Moving table of a pneumatic slide, which carries the tool on its front or top. Sizes in mm behind its front face (x) and above the rod's axis (y).
- Ball carriage: top at y 25.5, 17 wide, 16.5 long, middle at x 55.75, 3.5 of caps and wipers at each end; four M2 holes, 8 along by 12 across. It must locate the table squarely.
- Rod: two nuts, 10 across flats, 2.4 thick, bearing faces at x 2.95 and 7.5, joined by a 5.6 sleeve. They push and pull, with 0.3 a side free. The outer nut is tightened with a socket 14 across its outside, and stays below the front face.
- A stop 3.2 across meets the table at x 7.5, y -9.5.
- The fixed body reaches y 22.5.
- Tools, M4: front 11 across, y ±9; top 11 across, x 11 and 41.
- Load: 17 N at the front edge, down or sideways; up to 71 N forward on top.
- Narrower than the body, which is 20 wide and may be bolted down by either side; 10,000 a year.

The tool faces and the carriage call for an L. Its outline is the same right across, so it is sliced from its own 6063-T6 extrusion, slot and radii included, and finished 19 wide. Milling then trues the working faces.

The top leg is 6 thick and clears the body by 2. At the holes at x 41, 11 mm of width is left: 17 × 41 / (11 × 6² / 6) = 11 MPa. The 71 N forward on top bends it more, as the rod holds back 30.5 lower: 71 × 30.5 / (11 × 6² / 6) = 33 MPa, a fifth of the 170 at which 6063-T6 yields. A register 1 deep and 17.12 wide fits over the carriage. One flank is the datum, and a flared mouth leads it on. The M2 heads lie in counterbores 3 deep.

The front leg is 7.5 thick. A slot 3 deep hides the outer nut, with a 14.5 round for the socket. The 4.5 web between the nuts is 0.05 less than their spacing, and its 6.2 hole gives the sleeve 0.3 a side, so the rod cannot pull the table askew. The stop lands on plain metal between the lower M4 holes.

The part in FreeCAD (millimetres):

```python
"""Table. X runs back from its front face, Y up from the slide's base, which is 16.5 below the rod's axis, and Z across from the middle. The block is the ball carriage."""

import math
import FreeCAD as App
import Part
from FreeCAD import Vector

ROD_Y = 16.5  # rod above the base
M4 = 4
DRILL_POINT = 140  # carbide drills
MOUTH = 0.2  # chamfer at the mouth of a hole
LEAD_IN = 0.3  # widening a side at the mouths of the rod hole and the register
GUIDE_FIT = 0.12  # room beside the block in the table's register
GUIDE_ASIDE = GUIDE_FIT / 2  # that room lies on the near side, +Z: the far flank is the datum, and holds the table on the middle plane
BLOCK_L = 16.5
BLOCK_W = 17
BLOCK_HOLES = (8, 12)  # along, across
CAP_T = 2.7
SCREW_HOLE = 2.4
SCREW_SINK_D = 4.2
TABLE_L = 69
TABLE_W = 19
TABLE_TOP = 47
TABLE_FOOT = 1  # its lower end above the base
TOP_T = 6
FRONT_T = 7.5
TABLE_CORNER_R = 2
TABLE_INNER_R = 1.5
TABLE_EDGE_R = 0.8
SLOT_W = 11
SLOT_DEPTH = 3
SLOT_EDGE_R = 1
SOCKET_ROOM = 14.5  # round the outer nut, for a socket spanner
TABLE_ROD_HOLE = 6.2  # the nuts' sleeves float in it
TOOL_ACROSS = 11  # M4 tooling holes
TOOL_TOP_X = (11, 41)
TOOL_FRONT_PITCH = 18
BLOCK_BACK = 5  # the block's steel ends so far before the table's rear end
TABLE_SINK = 3  # counterbores of the block's screws
REGISTER_DEPTH = 1  # a channel under the top leg, open to the rear: its far flank locates and clocks the table on the block
REGISTER_W = BLOCK_W + GUIDE_FIT
REGISTER_R = 6  # its run-out ahead of the block
REGISTER_FLARE = 3  # length of the lead-in at its mouth
REGISTER_Y = TABLE_TOP - TOP_T + REGISTER_DEPTH
BLOCK_ON_TABLE = TABLE_L - BLOCK_BACK - BLOCK_L / 2
REGISTER_X = BLOCK_ON_TABLE - BLOCK_L / 2 - CAP_T  # where its flat floor begins
TABLE_SCREWS = [(BLOCK_ON_TABLE + i * BLOCK_HOLES[0] / 2, k * BLOCK_HOLES[1] / 2) for i in (-1, 1) for k in (-1, 1)]  # x, z
TOP_HOLES = [(x, k * TOOL_ACROSS / 2) for x in TOOL_TOP_X for k in (-1, 1)]  # x, z
FRONT_HOLES = [(ROD_Y + i * TOOL_FRONT_PITCH / 2, k * TOOL_ACROSS / 2) for i in (-1, 1) for k in (-1, 1)]  # y, z


def point_length(d):
    """Height of a drill's point."""
    return d / 2 / math.tan(math.radians(DRILL_POINT / 2))


def hole(*steps, mouth=0.0, pointed=True):
    """The room of a stepped hole that goes down from z = 0; steps are (diameter, depth)."""
    outline, top = [(0, 0), (steps[0][0] / 2 + mouth, 0)], mouth
    for d, depth in steps:
        outline += [(d / 2, -top), (d / 2, -depth)]
        top = depth
    outline.append((0, -top - pointed * point_length(steps[-1][0])))
    points = [Vector(x, 0, z) for x, z in dict.fromkeys(outline)]
    face = Part.Face(Part.makePolygon(points + points[:1]))
    return face.revolve(Vector(0, 0, 0), Vector(0, 0, 1), 360)


def on(points, outward, room):
    """Copies of a hole's room at points of a face, with z out of the metal."""
    turn = App.Rotation(Vector(0, 0, 1), Vector(*outward))
    return [room.transformed(App.Placement(Vector(*p), turn).toMatrix()) for p in points]


TABLE_OUTLINE = [
    (0, TABLE_FOOT, TABLE_EDGE_R), (FRONT_T, TABLE_FOOT, TABLE_INNER_R), (FRONT_T, TABLE_TOP - TOP_T, TABLE_INNER_R),
    (TABLE_L, TABLE_TOP - TOP_T, TABLE_EDGE_R), (TABLE_L, TABLE_TOP, TABLE_EDGE_R), (0, TABLE_TOP, TABLE_CORNER_R),
    (0, ROD_Y + SLOT_W / 2, SLOT_EDGE_R), (SLOT_DEPTH, ROD_Y + SLOT_W / 2, TABLE_INNER_R),
    (SLOT_DEPTH, ROD_Y - SLOT_W / 2, TABLE_INNER_R), (0, ROD_Y - SLOT_W / 2, SLOT_EDGE_R)]


def table_section():
    """The table's extruded section."""
    corners = [Vector(x, y, 0) for x, y, _ in TABLE_OUTLINE]
    arcs = []
    for i, (_, _, radius) in enumerate(TABLE_OUTLINE):
        corner = corners[i]
        # all corners are square, so each arc starts and ends one radius from its corner
        back = (corners[i - 1] - corner).normalize() * radius
        ahead = (corners[(i + 1) % len(corners)] - corner).normalize() * radius
        middle = corner + (back + ahead) * (1 - math.sqrt(0.5))
        arcs.append((corner + back, middle, corner + ahead))
    edges = []
    for i, (start, middle, end) in enumerate(arcs):
        edges.append(Part.Arc(start, middle, end).toShape())
        edges.append(Part.LineSegment(end, arcs[(i + 1) % len(arcs)][0]).toShape())
    return Part.Face(Part.Wire(edges))


section = table_section()
section.translate(Vector(0, 0, -TABLE_W / 2))
table = section.extrude(Vector(0, 0, TABLE_W))

# front leg: room for the outer nut, rod hole, tooling holes
front = (-1, 0, 0)
table = table.cut(on([(0, ROD_Y, 0)], front, hole((SOCKET_ROOM, SLOT_DEPTH), pointed=False))[0]).removeSplitter()
rod_hole = hole((TABLE_ROD_HOLE, FRONT_T - SLOT_DEPTH), mouth=LEAD_IN)
table = table.cut(on([(SLOT_DEPTH, ROD_Y, 0)], front, rod_hole)[0])
for room in on([(0, y, z) for y, z in FRONT_HOLES], front, hole((M4, FRONT_T), mouth=MOUTH)):
    table = table.cut(room)

# top leg: the block's register, with a lead-in on each flank
z = GUIDE_ASIDE - REGISTER_W / 2
low = REGISTER_Y - REGISTER_R
rear = TABLE_L + REGISTER_R
runout_start = Vector(REGISTER_X - REGISTER_R, low, z)
runout_middle = Vector(REGISTER_X - REGISTER_R * math.sqrt(0.5), low + REGISTER_R * math.sqrt(0.5), z)
runout_end = Vector(REGISTER_X, REGISTER_Y, z)
register = Part.Face(Part.Wire([
    Part.Arc(runout_start, runout_middle, runout_end).toShape(),
    Part.LineSegment(runout_end, Vector(rear, REGISTER_Y, z)).toShape(),
    Part.LineSegment(Vector(rear, REGISTER_Y, z), Vector(rear, low, z)).toShape(),
    Part.LineSegment(Vector(rear, low, z), runout_start).toShape()]))
table = table.cut(register.extrude(Vector(0, 0, REGISTER_W)))

flare = [Vector(x, REGISTER_Y, GUIDE_ASIDE + across) for across, x in (
    (-REGISTER_W / 2, TABLE_L - REGISTER_FLARE), (REGISTER_W / 2, TABLE_L - REGISTER_FLARE),
    (REGISTER_W / 2 + LEAD_IN, TABLE_L), (-REGISTER_W / 2 - LEAD_IN, TABLE_L))]
flare = Part.Face(Part.makePolygon(flare + flare[:1]))
table = table.cut(flare.extrude(Vector(0, -REGISTER_DEPTH, 0))).removeSplitter()

# top leg: tooling holes, and the block's screws
up = (0, 1, 0)
for room in on([(x, TABLE_TOP, z) for x, z in TOP_HOLES], up, hole((M4, TOP_T), mouth=MOUTH)):
    table = table.cut(room)
screw_hole = hole((SCREW_SINK_D, TABLE_SINK), (SCREW_HOLE, TOP_T), mouth=MOUTH)
for room in on([(x, TABLE_TOP, z) for x, z in TABLE_SCREWS], up, screw_hole):
    table = table.cut(room)

result = table.removeSplitter()
Part.show(result)
```
